Two latches hold a pump case shut, so 6,000 are needed a year. Each hangs from a 7 mm plastic bar on the lid and hooks under a catch on the base. All positions are from the bar's axis, with the latch shut.

- It must clip onto the bar by hand, within a recess 64 mm wide.
- The catch is 26 mm wide. Its lip is lowest 40 mm below the axis and 1 mm inward; behind that the underside rises at 30°.
- Above the lip the catch stands 3.7 mm outside the axis, with a 45° ramp on top. A hanging latch must ride down this ramp as the lid closes.
- The latch swings outward 179°, but not inward past its shut position. The lid's rim offers a stop 7.75 mm inward and 3.05 mm below the axis.
- It opens with a gloved finger at no more than 40 N, and holds 100 N in a jolt.
- Surroundings: 0 to 50 °C, soap solution, van transport.

The latch has to snap again and again without a metal spring, so it is one moulding in acetal, which is springy and slides well on the catch.

It is a 3 mm frame round a 30 mm wide window that clears the catch. The nose is stiff, propped by three ribs that also slide down the ramp; the frame's two sides, 16 mm wide, do the springing. A crest on the nose overlaps the lip by 0.9 mm as it snaps past. I estimate 19 N to open it, to be tested.

At 100 N the pull acts at most about 9 mm inside the frame's sides: 910 N mm over 48 mm³ is 19 MPa, well within acetal's strength.

Two 14 mm wide clips have a mouth of about 5.8 mm, so they snap over the 7 mm bar. Their bore is only 0.06 mm under the bar, for a light drag, since the nose does the holding. The lower jaws run inward to meet the rim as a stop. A tab reaches 3 mm below the frame for the finger.

The model, in FreeCAD:

```python
"""Latch. Hangs down from its pivot on the x axis, with its outside toward -y. The nose is stiff; the frame's long sides spring as it passes the lip."""

import math

import FreeCAD as App
import Part
from FreeCAD import Vector

LATCH_W = 62
LATCH_L = 52
LATCH_T = 3
CATCH_W = 26
CATCH_END = 36
PIVOT_D = 7
PIVOT_DOWN = 4
CLIP_R = 6
CLIP_W = 14
CLIP_BORE = PIVOT_D - 0.06  # a light drag only; the nose keeps the latch shut
NOSE_Z, NOSE_W, NOSE_TIP, DETENT = -PIVOT_DOWN - CATCH_END, 26, 6.4, (4.6, 1.15)  # the detent's crest (y, z above NOSE_Z) is 0.9 nearer the pivot than the catch's lip
WINDOW_TOP, LATCH_STOP = -5, (7.75, -3.05)  # the clips' lower jaws end at (y, z), on the lid's rim, so that the latch can't swing inward


def rounded(corners):
    """A face through corners (x, y, radius), counter-clockwise."""
    points = [Vector(x, y, 0) for x, y, r in corners]
    arcs = []
    for i, (x, y, r) in enumerate(corners):
        p = points[i]
        back = (points[i - 1] - p).normalize()
        ahead = (points[(i + 1) % len(points)] - p).normalize()
        half_angle = back.getAngle(ahead) / 2
        reach = r / math.tan(half_angle)
        middle = (back + ahead).normalize() * (r / math.sin(half_angle) - r)
        arcs.append((p + back * reach, p + middle, p + ahead * reach, r))
    edges = []
    for i, (start, middle, end, r) in enumerate(arcs):
        edges.append(Part.LineSegment(arcs[i - 1][2], start).toShape())
        if r > 0:
            edges.append(Part.Arc(start, middle, end).toShape())
    return Part.Face(Part.Wire(edges))


def nose_plan():
    half = [(NOSE_W / 2, 1 - CLIP_R, 1), (NOSE_W / 2 - 2, NOSE_TIP + 0.1, 4)]
    return rounded(half + [(-x, y, r) for x, y, r in reversed(half)])


def prism(points, x, length):
    """A prism along x, starting at x, through points (y, z)."""
    corners = [Vector(x, y, z) for y, z in points]
    return Part.Face(Part.makePolygon(corners + corners[:1])).extrude(Vector(length, 0, 0))


def plate(width, bottom, top, r_bottom, r_top):
    """An upright plate in the frame's thickness, from z = bottom to top."""
    w = width / 2
    face = rounded([(-w, bottom, r_bottom), (w, bottom, r_bottom), (w, top, r_top), (-w, top, r_top)])
    solid = face.extrude(Vector(0, 0, LATCH_T))
    return solid.rotated(Vector(0, 0, 0), Vector(1, 0, 0), 90).translated(Vector(0, inside, 0))


def clip(x):
    arc = Part.Arc(Vector(x, CLIP_R, 0), Vector(x, 0, CLIP_R), Vector(x, -CLIP_R, 0)).toShape()
    jaw = Part.makePolygon([
        Vector(x, -CLIP_R, 0),
        Vector(x, inside, 0),
        Vector(x, inside, -CLIP_R - 0.4),
        Vector(x, 2, -CLIP_R),
        Vector(x, LATCH_STOP[0], -PIVOT_DOWN),
        Vector(x, LATCH_STOP[0], 0),
        Vector(x, CLIP_R, 0),
    ])
    return Part.Face(Part.Wire([arc] + jaw.Edges)).extrude(Vector(CLIP_W, 0, 0))


def upright_rectangle(w, h, y):
    """A wire around the y axis, reaching w and h to each side."""
    return Part.makePolygon([Vector(-w, y, -h), Vector(w, y, -h), Vector(w, y, h), Vector(-w, y, h), Vector(-w, y, -h)])


inside = LATCH_T - CLIP_R
profile = [(inside, -0.3), (inside, -0.3 - LATCH_T), (NOSE_TIP, -1.5), (NOSE_TIP, 0), DETENT, (2.4, -0.3)]
nose = prism([(y, z + NOSE_Z) for y, z in profile], -NOSE_W / 2, NOSE_W)
rib = [(inside, NOSE_Z - 1.5), (inside, 1 - LATCH_L), (NOSE_TIP - 0.3, NOSE_Z - 1.5)]
nose = nose.multiFuse([prism(rib, x - 0.9, 1.8) for x in (-7, 0, 7)])  # ribs prop it, and slide down the catch's ramp
nose = nose.common(nose_plan().extrude(Vector(0, 0, -LATCH_L))).removeSplitter()

frame = plate(LATCH_W, 3 - LATCH_L, 0, 8, 0)
frame = frame.fuse(plate(CATCH_W, -LATCH_L, 10 - LATCH_L, 3, 3))
frame = frame.cut(plate(CATCH_W + 4, NOSE_Z - 0.3, WINDOW_TOP, 2, 2)).removeSplitter()

p = frame.multiFuse([clip(-LATCH_W / 2), clip(LATCH_W / 2 - CLIP_W)]).removeSplitter()

# the bore is turned so that its seam falls in the clips' mouth
bore = Part.makeCylinder(CLIP_BORE / 2, LATCH_W, Vector(-LATCH_W / 2, 0, 0), Vector(1, 0, 0))
bore = bore.rotated(Vector(0, 0, 0), Vector(1, 0, 0), -90)
mouth = prism([(0, -2.8), LATCH_STOP, (LATCH_STOP[0] + 1, 3.7), (0, 2.8)], -LATCH_W / 2, LATCH_W)
p = p.cut(bore).cut(mouth).removeSplitter()

# draft between the clips
w, h = LATCH_W / 2 - CLIP_W, 1.5 * CLIP_R
spread = 2 * CLIP_R * math.tan(math.radians(2))
draft = Part.makeLoft([
    upright_rectangle(w, h, inside),
    upright_rectangle(w + spread, h + spread, inside + 2 * CLIP_R),
], True, True)
p = p.cut(draft)

result = p.fuse(nose).removeSplitter()
Part.show(result)
```
